The wheel axle of a small robot car is built in two halves on a steel spindle, and this is the half toward the car's middle. Take z along the axle from the gearbox seam. The spindle's 2 mm end, knurled to 2.1 mm, enters this half for 8 mm from its shoulder at z = −1.4. A gear with a 3.58 mm bore spins on the spindle with its back at z = −1.3. The housing's bearing is a 5.5 mm bore from z = −7.1 to −9.4. A gear disc of 7.9 mm radius turns on an axis 11.25 mm away, between z = −5.2 and −2. The bearing takes 46 N when a hand leans on the car. When a wheel is pushed onto the axle's other end with about 35 N, a support inside the car must be able to back this half up; there is room to z = −24.6. Make 8,000 a year.

Acetal slides well in a plastic bearing and grips a knurl, so this half is moulded in it.

The journal is 5.4 mm in diameter, and 46 N over 2.3 mm of bearing gives 3.7 MPa. Above the bearing, a 7.4 mm collar takes the inward thrust. It would foul the gear disc, which comes within 3.35 mm of the axle, so it ends at z = −5.9, 0.7 mm below the disc. From there a 4.6 mm neck passes the disc with 1.05 mm to spare. Its end, still 4.4 mm across, is the thrust face for the gear on the spindle.

The spindle's seat is 1.96 mm wide and 8.5 mm deep, so the shoulder stops the press before the tip does. A 1.7 mm core continues to the outer end and avoids a thick solid section that would sink.

The shaft runs on to z = −18.5, which leaves 9.1 mm outside the housing for the support to push on. That end has two flats 3.7 mm apart.

CAD program (OpenSCAD, mm):

```openscad
// Inner shaft.

$fn = 96;

// TT gearmotor shaft
SHAFT_D = 5.4;
SHAFT_FLAT = 3.7;
SHAFT_END = 18.5;
FLAT_START = 10.5;
// the core through each half of the shaft, and the room past the spindle's ends
SHAFT_BORE = 1.7;
SEAT_ROOM = 0.5;
PIN_D = 2;
SPINDLE_END = 8;
PRESS = 0.04;
RUN = 0.1;
LEAD_IN = 0.3;
SECOND_Z = [-1.3, 0.9, 5.3];  // back, face, end of its pinion
JOURNAL_Z = [SECOND_Z[0] - RUN, SECOND_Z[2] + RUN];  // the spindle's shoulders
DRAFT = 1;
SIDES = [-1, 1];
eps = 0.01;

INNER_COLLAR = [-7, -5.9];

low = INNER_COLLAR[0];
high = INNER_COLLAR[1];
seat_end = JOURNAL_Z[0] - SPINDLE_END - SEAT_ROOM;

// A round post of that diameter at z0, which narrows toward z1 by the draft.
module post(diameter, z0, z1, draft = 0) {
    end = diameter / 2 - abs(z1 - z0) * tan(draft);
    translate([0, 0, min(z0, z1)])
        cylinder(h = abs(z1 - z0),
                 r1 = z0 < z1 ? diameter / 2 : end,
                 r2 = z0 < z1 ? end : diameter / 2);
}

// Half of the output shaft from start outward: journal, two flats and a lead-in.
module shaft_end(start) {
    difference() {
        rotate_extrude()
            polygon([
                [0, start],
                [SHAFT_D / 2, start],
                [SHAFT_D / 2, SHAFT_END - 0.4],
                [SHAFT_D / 2 - 0.4, SHAFT_END],
                [0, SHAFT_END]
            ]);
        for (s = SIDES)
            translate([-SHAFT_D, s > 0 ? SHAFT_FLAT / 2 : -SHAFT_D, FLAT_START])
                cube([2 * SHAFT_D, SHAFT_D - SHAFT_FLAT / 2, SHAFT_END - FLAT_START + eps]);
    }
}

// Deeper than the spindle's end, with a lead-in.
module spindle_seat(mouth, end) {
    r = (PIN_D - PRESS) / 2;
    rotate_extrude()
        polygon([
            [0, end],
            [r, end],
            [r, mouth - LEAD_IN],
            [r + LEAD_IN / 2, mouth],
            [r + LEAD_IN / 2, mouth + eps],
            [0, mouth + eps]
        ]);
}

difference() {
    union() {
        rotate([180, 0, 0]) shaft_end(-low - eps);
        post(7.4, low, high, 3);
        // rooted in the collar, at its full diameter where it leaves it
        post(4.6 + 2 * eps * tan(DRAFT), high - eps, JOURNAL_Z[0], DRAFT);
    }
    spindle_seat(JOURNAL_Z[0], seat_end);
    post(SHAFT_BORE + 2 * eps * tan(0.6), seat_end + eps, -SHAFT_END - eps, 0.6);
}
```
